- Keeps liquid that runs off three drawer modules away from two mains power supplies below.
- Datum: middle x = 0, front seam of the housing y = 0 (rear positive), top of the support bars z = 0; mm.
- Supplies to be covered: x ±126, y 37.5 to 262.5.
- Below: three bars 40 wide, centred on y 29, 140 and 225.
- Above: three flat module plates, 94 wide, at x 0 and ±98, from y 4 to 268, which rest on this part.
- M4 screws pass from the bars into the plates at each bar, 32 to either side of each plate's middle. Their threads run right through the plates.
- Drawer motors overhang from y 264 backward, 12 above the bars. Side walls at x ±177.5.
- Liquids: water and 70% ethanol, small spills. Load: clamping only.
- One per instrument, 1,200 a year.

Liquid must leave where no supply lies under it, and that is the front: the first 37 mm behind the seam are free. So the tray has three rims and an open front edge at y 4, and what collects more than a few millimetres deep runs off there. The tray lies level, so the rest stands in it until it dries.

It is 1.5 mm aluminium sheet, laser-cut and bent, which doesn't rust when wet. The sheet is clamped flat between bars and plates by the screws that are there anyway, through eighteen 4.5 mm holes, and needs no fixings of its own. The plates lie over those holes but don't seal them: the screws' threads run right through the plates, and liquid also creeps in between plate and sheet. Eight of the holes are above the supplies, and unsealed they would leak onto them. So each of the eighteen holes gets an unbroken 2 mm bead of silicone sealant round it on the sheet's top face just before the plates are laid, and the screws go in with sealant on their threads. The sealant is a neutral-cure grade, which doesn't corrode the metals. The screws are tightened while it is wet, so that the beads squeeze out to a film and the plates still lie flat. A plate that has been taken off needs fresh sealant at its six holes and on their screws.

The tray is 300 mm wide and ends at y 272, so the plates' edges stay clear of the bends. The rims are 9 mm high. At the rear they pass about 3 mm under the motors, and they still rise above the plates' top faces. The rear rim is shorter than the tray is wide, to let the sheet bend without tearing. That leaves two open corners, which are closed with sealant.

CAD program (build123d, mm):

```python
"""Drip tray. It roofs the supplies and their terminals, and spills over its front edge; its two corners are shut with sealant. The tops of the support bars are at z = 85.5 here."""

from build123d import *

X, Y, Z = Vector(1, 0, 0), Vector(0, 1, 0), Vector(0, 0, 1)
SIDES = (-1, 1)
CUT = Mode.SUBTRACT
LANE = 98
LANES = (-LANE, 0, LANE)
ALU = 4
CROSS_Y = (29, 140, 225)
BASE_T = 5
DECK = 92
DRIP, DRIP_Y, DRIP_T = (300, 9), (4, 272), 1.5  # drip tray: width and rim
BAR_TOP = DECK - BASE_T - DRIP_T


def seat(at, up=Z, along=None):
    return Location(Plane(at, x_dir=along, z_dir=up))


def lanes(places):
    return [Pos(x, 0, 0) * p for x in LANES for p in places]


BASE_SCREWS = [seat((s * 32, y, BAR_TOP - ALU), -Z) for s in SIDES for y in CROSS_Y]


def drill(seats, d, depth):
    with Locations(*seats):
        Cylinder(d / 2, depth, align=(Align.CENTER, Align.CENTER, Align.MAX), mode=CUT)


def angle(corner, out, up, width, root, leg, t, r=None):
    """Bent sheet: root runs along out to the outside corner, and leg rises from there along up."""
    r = r or t
    with BuildPart() as bent:
        with BuildSketch(Plane(corner, x_dir=out, z_dir=out.cross(up))) as section:
            Polygon((-root, 0), (0, 0), (0, leg), (-t, leg), (-t, t), (-root, t), align=None)
            fillet(section.vertices().sort_by_distance((0, 0, 0))[0], r + t)
            fillet(section.vertices().sort_by_distance((-t, t, 0))[0], r)
        extrude(amount=width / 2, both=True)
    return bent.part


(wide, rim), (front, rear), bend = DRIP, DRIP_Y, 2 * DRIP_T + 0.5
with BuildPart() as tray:
    add([angle((s * wide / 2, (front + rear - bend) / 2, BAR_TOP), s * X, Z, rear - bend - front, wide / 2, rim, DRIP_T) for s in SIDES])
    add(angle((0, rear, BAR_TOP), Y, Z, wide - 2 * bend, 10, rim, DRIP_T))
    drill(lanes(BASE_SCREWS), 4.5, ALU + DRIP_T)  # each gets a bead of silicone under the plate, and its screw sealant on the thread

result = tray.part
```
